Where the dust bin of a robot vacuum meets the roller housing, air leaks unless the joint is sealed. Both walls have the same opening, 60 mm wide and 18 mm high with 3 mm corners. With the bin home, the walls stand 2.8 to 2.9 mm apart. Two ribs behind the bin, 0.16 mm clear of it, keep it from backing away.

The seal stays on the housing. The bin is lifted out and dropped in from above, at every emptying, and slides past it; only the bin's own weight pushes it down. The robot's lid shuts 0.2 mm above the bin. A second foam seal, also 4 mm thick and with a face of 890 mm², presses on the bin's right side. Suction is 1,600 Pa, and the air carries dust and hair. From 4.6 mm above the opening a thicker band of the bin's wall takes up 1 mm of the gap. Quantity: 60,000 a year.

The ribs behind the bin hold this joint closed, but the bin has to slide down against the seal's drag, so the seal must be very soft. Foam does that, and a flat frame can be cut from sheet with a steel-rule die, which needs no mould.

The sheet is 4 mm thick. In the 2.8 to 2.9 mm gap it is squeezed by 28 to 30%, enough to take up the slight difference between the two walls. When the foam has pushed the bin back onto its ribs, 24 to 26% remain.

Squeezed this far, even very soft foam pushes back with about 3 kPa, which is 2 N over its 680 mm². With a friction of about 0.5 on the foam and 0.3 on the ribs, the bin drags with 1.6 N here. The seal on its right side, squeezed about as far and with like friction, adds about 2.1 N over its 890 mm², which makes 3.7 N. Empty, the bin weighs only about 1.1 N, so its weight alone leaves it short of its seat. It has to be pressed down by hand; if that is forgotten, the robot's lid does it on being pressed shut, to within 0.2 mm.

The hole repeats the 60 by 18 mm opening with its 3 mm corners, so no edge stands in the air stream to catch hair. The frame is 4 mm wide all round, 68 by 26 mm outside. That stays 0.6 mm below the thicker band of the bin's wall and still leaves a strip as wide as it is thick, which doesn't roll over easily when the bin slides past. The outer corners have a 4 mm radius. It is glued to the housing.

The model, in build123d:

```python
"""Inlet gasket, lying flat: the opening's middle is the origin, and the side glued to the housing lies on z = 0."""

import math
from build123d import *

DRAFT = 0.7
THROAT = (-30, 30, 26, 44)  # left, right, bottom and top of the opening, as it lies in the robot; only its width and height count here
GASKET_W = 4
GASKET_T = 4
ADD = Mode.ADD
CUT = Mode.SUBTRACT


def rect(x0, x1, y0, y1, r=0):
    with BuildSketch() as sketch:
        with Locations(((x0 + x1) / 2, (y0 + y1) / 2)):
            Rectangle(abs(x1 - x0), abs(y1 - y0))
        if r:
            fillet(sketch.vertices(), r)
    return sketch.sketch


def rects(points, w, h, r=0):
    return [rect(x - w / 2, x + w / 2, y - h / 2, y + h / 2, r) for x, y in points]


def drafted(sketches, z0, z1, angle=DRAFT, plane=Plane.XY):
    """The sketches extruded from z0 to z1; they narrow on the way by the draft angle, or widen if it is negative."""
    solids, way = [], Vector(0, 0, math.copysign(1, z1 - z0))
    for sketch in sketches if isinstance(sketches, list) else [sketches]:
        for face in sketch.faces():
            solid = Solid.extrude(face.moved(Pos(0, 0, z0)), way * abs(z1 - z0))
            if angle:
                sides = [side for side in solid.faces() if abs(side.normal_at().Z) < 0.5]
                solid = solid.draft(sides, Plane((0, 0, z0), z_dir=way), angle)
            solids.append(solid.moved(plane.location))
    return solids


def pull(sketches, z0, z1, angle=DRAFT, mode=ADD, plane=Plane.XY):
    """Feature: an extrusion with draft."""
    add(drafted(sketches, z0, z1, angle, plane), mode=mode)


def cut(sketches, z0, z1, angle=DRAFT, plane=Plane.XY):
    """Feature: a pocket or hole with draft."""
    pull(sketches, z0, z1, angle, CUT, plane)


w, h = THROAT[1] - THROAT[0], THROAT[3] - THROAT[2]
with BuildPart() as gasket:
    pull(rects([(0, 0)], w + 2 * GASKET_W, h + 2 * GASKET_W, 4), 0, GASKET_T, 0)
    cut(rects([(0, 0)], w, h, 3), 0, GASKET_T, 0)

result = gasket.part
```
